Two oil tubes and two cables run along the outside of an arm's elbow strap, then turn down into the joint. They need a tight, tough housing.

Origin: the joint's axis, on the strap's outer face; x runs along the strap to the arm, z outward.

- Lines: within y = ±9, spreading to ±18 at the joint; up to z = 13.5. They rise from a 20 mm hole at x = 182.
- Joint: twelve M6 screws on a 49 circle, heads 10 wide and 6 high, all inside the oil space.
- Strap screws: M8 heads, 13 wide and 6 high, at x = 150 and y = 0 and ±36. The middle one may lie inside.
- Face: flat titanium, at least 45 mm round the axis and 45 mm to either side of the x axis, on to x = 170. From there the side at negative y narrows, to 20 mm at x = 205. Strap and arm meet flush on the way.
- Gasket: 0.5 when squeezed.

Inside, oil at up to 0.7 bar over the sea. Outside, rocks and steel. Make 20 a year.

Knocks matter more here than pressure, which lifts the hood with less than 500 N. So it is grade 5 titanium with 2.5 mm walls and roof, and a 3 mm chamfer round the top edge to glance off things. Over a sharp inner corner, that chamfer would leave only 1.4 mm of metal, just where the knocks land. So the inner corner between walls and roof has a 2.5 mm fillet, which brings the metal there to 2.45 mm and still clears the lines by 2 mm. At this number it is milled from solid, with no press tool.

The plan has two parts. A round head, 66 mm outside and 61 inside, encloses the ring of M6 heads, which reach 59 mm. A channel 23 mm wide inside leads from it past the lines' hole, to x = 193.5. The roof's underside is at 15.5, or 2 mm over the lines.

A flange 3.5 mm thick follows the outline and swells into ears for eight M4 screws. Two of them stand beside the round head at x = −22, so the oil can't lift that end. The ears at x = 110 and 172 keep clear of the outer M8 heads.

The model, in OpenSCAD:

```openscad
// Strap hood.

$fn = 96;
HEAD_FN = 192;
eps = 0.01;

GASKET_T = 0.5;
M4_CLEAR = 4.5;
HOOD_HIGH = 18;
HOOD_WALL = 2.5;
HOOD_FLANGE = 4;
HOOD_EDGE = 3;
HOOD_FILLET = 2.5;  // between walls and roof, inside; keeps 2.45 of metal under the chamfer
EAR_R = 5;

length = 196;
half = 14;
ears = [[48, 19], [-22, 30], [110, 19], [172, 19]];
head = 33;  // its round head encloses the rotor's screws

END_R = 6;    // corners at the far end
NECK_R = 8;   // between the head and the straight walls
neck_y = half + NECK_R;
neck_x = sqrt(pow(head + NECK_R, 2) - pow(neck_y, 2));

// The spots and their images across the x axis.
function both(spots) = [for (p = spots, side = [1, -1]) [p.x, side * p.y]];

// Revolves a half section whose radius is r + side * grow at each level [grow, z].
module turned(r, levels, side = 1) {
    rotate_extrude()
        polygon(concat(
            [[0, levels[0][1]]],
            [for (l = levels) [r + side * l[0], l[1]]],
            [[0, levels[len(levels) - 1][1]]]
        ));
}

// The hood's outline, round at the joint's end, grown by grow at each level [grow, z].
module hood_body(levels) {
    first = levels[0];
    last = levels[len(levels) - 1];

    turned(head, levels, $fn = HEAD_FN);

    hull()
        for (x = [0, length - END_R], side = [1, -1])
            translate([x, side * (half - END_R), 0])
                turned(END_R, levels);

    // Webs that blend the head into the straight walls
    difference() {
        translate([0, 0, first[1]])
            linear_extrude(last[1] - first[1])
                polygon([[0, 0], [neck_x, -neck_y], [neck_x, neck_y]]);
        for (side = [1, -1])
            translate([neck_x, side * neck_y, 0])
                turned(NECK_R, concat(
                    [[first[0], first[1] - eps]],
                    levels,
                    [[last[0], last[1] + eps]]
                ), -1);
    }
}

// Rounds the inner corners of an outline.
module blend(radius) {
    offset(r = -radius) offset(delta = radius) children();
}

module flange_outline() {
    flange_half = ears[0].y - 2;
    blend(3.2) {
        blend(6.5) {
            circle(head + 3, $fn = HEAD_FN);
            offset(r = 1) offset(delta = -1)
                translate([0, -flange_half])
                    square([length, 2 * flange_half]);
        }
        for (p = both(ears))
            translate(p) circle(EAR_R);
    }
}

module cover() {
    roof = HOOD_HIGH - HOOD_WALL;
    difference() {
        union() {
            hood_body([
                [0, GASKET_T],
                [0, HOOD_HIGH - HOOD_EDGE],
                [-HOOD_EDGE, HOOD_HIGH]
            ]);
            translate([0, 0, GASKET_T])
                linear_extrude(HOOD_FLANGE - GASKET_T)
                    flange_outline();
        }

        hood_body(concat(
            [[-HOOD_WALL, 0]],
            [for (i = [0 : 16])
                let (a = i * 90 / 16)
                [-HOOD_WALL - HOOD_FILLET * (1 - cos(a)),
                 roof - HOOD_FILLET * (1 - sin(a))]]
        ));

        for (p = both(ears))
            translate([p.x, p.y, 0])
                cylinder(d = M4_CLEAR, h = HOOD_FLANGE + eps);
    }
}

cover();
```
